- Carries the cloth of a welt pocket over a sewing machine's needle plate while a clamp presses it with about 340 N. A CO2 laser then cuts the pocket open in the same place.
- Datum: the needle's place over the sheet when loading; x right, y rearward.
- Above it: a feed plate, bonded on, from x -56 to 356 and y -238 to 50, corners R8. Its window is 190 x 94 mm, centred at x 142, y -140.
- Below it: a 0.2 mm glide film, which slides on the table. Allow 0.05 mm of running gap over the needle plate.
- Seam: 140 x 14 mm round the window's centre, needle 0.9 mm thick.
- A 12 mm hole at the datum stays open.
- The cloth may lie at most 0.6 mm above the needle plate.
- One per machine, 200 a year.

The cloth must lie close to the needle hole, yet the plate above has a window far larger than the seam. A thin sheet under that plate can close the window almost up to the stitches.

Film and running gap take about 0.25 mm of the 0.6 allowed, so the sheet is 0.3 mm thick. That puts the cloth at 0.55. So thin a sheet needs to be hard, or clamp and handling would dent it. Spring stainless 301 is bought as hard strip, and it stands stray laser light where a plastic would char.

The slot is 143 x 17 mm with R2 corners. It clears the needle's flank by about 1 mm on every side of the seam and supports the cloth right up to there. The outline follows the feed plate, 412 x 288 mm with R8 corners, so the bond covers the whole border and no edge can catch. Laser cutting makes outline, slot and the 12 mm hole in one go, without bending.

The model, in build123d:

```python
"""Shim. Closes the feed plate's window but for the seam, and carries the work 0.55 over the needle plate"""

from build123d import *

RIGHT = (1, 0, 0)
BACK = (0, 1, 0)
UP = (0, 0, 1)
CUT = Mode.SUBTRACT
FEED_PLATE = (-56, 356, -238, 50)
FEED_PLATE_Z = 0.55
SHIM_T = 0.3
POCKET_WINDOW = (95, 47)
SEAM_SLOT = (71.5, 8.5)
POCKET_AT = (142, -140)


def at(origin, way=UP, x=None):
    """A place whose z axis points the given way."""
    return Location(Plane(origin, x_dir=x or (BACK if abs(way[0]) > 0.9 else RIGHT), z_dir=way))


def rod(d, start, way, length, mode=Mode.ADD):
    with Locations(at(start, way)):
        Cylinder(d / 2, length, align=(Align.CENTER, Align.CENTER, Align.MIN), mode=mode)


def outline(points):
    """A closed sketch through (x, y) or (x, y, corner radius)."""
    with BuildSketch() as sketch:
        corners = [point[:2] for point in points]
        area = sum(a[0] * b[1] - b[0] * a[1] for a, b in zip(corners, corners[1:] + corners[:1]))
        Polygon(*(corners if area > 0 else corners[::-1]), align=None)
        for x, y, radius in (point for point in points if len(point) == 3):
            fillet(sketch.vertices().sort_by_distance((x, y, 0))[0], radius)
    return sketch.sketch


def panel(x0, x1, y0, y1, radius=0):
    return outline([(x, y, radius) if radius else (x, y) for x, y in ((x0, y0), (x1, y0), (x1, y1), (x0, y1))])


def prism(axis, sketch, start, end, mode=Mode.ADD, taper=0):
    """Extrudes a sketch along an axis; its x and y are the two other axes, in their order."""
    plane = {"X": Plane.YZ.offset(start), "Y": Plane.XZ.offset(-start), "Z": Plane.XY.offset(start)}[axis]
    extrude(plane * sketch, amount=(start - end if axis == "Y" else end - start), taper=taper, mode=mode)


def pocket_windows(z0, z1, halves=POCKET_WINDOW):
    """The opening under the pocket, and the datum hole that takes the needle in the loading corner."""
    (x, y), (dx, dy) = POCKET_AT, halves
    prism("Z", panel(x - dx, x + dx, y - dy, y + dy, 2), z0, z1, CUT)
    rod(12, (0, 0, z0), UP, z1 - z0, CUT)


with BuildPart() as shim:
    prism("Z", panel(*FEED_PLATE, 8), FEED_PLATE_Z - SHIM_T, FEED_PLATE_Z)
    pocket_windows(0, FEED_PLATE_Z, SEAM_SLOT)

result = shim.part
```
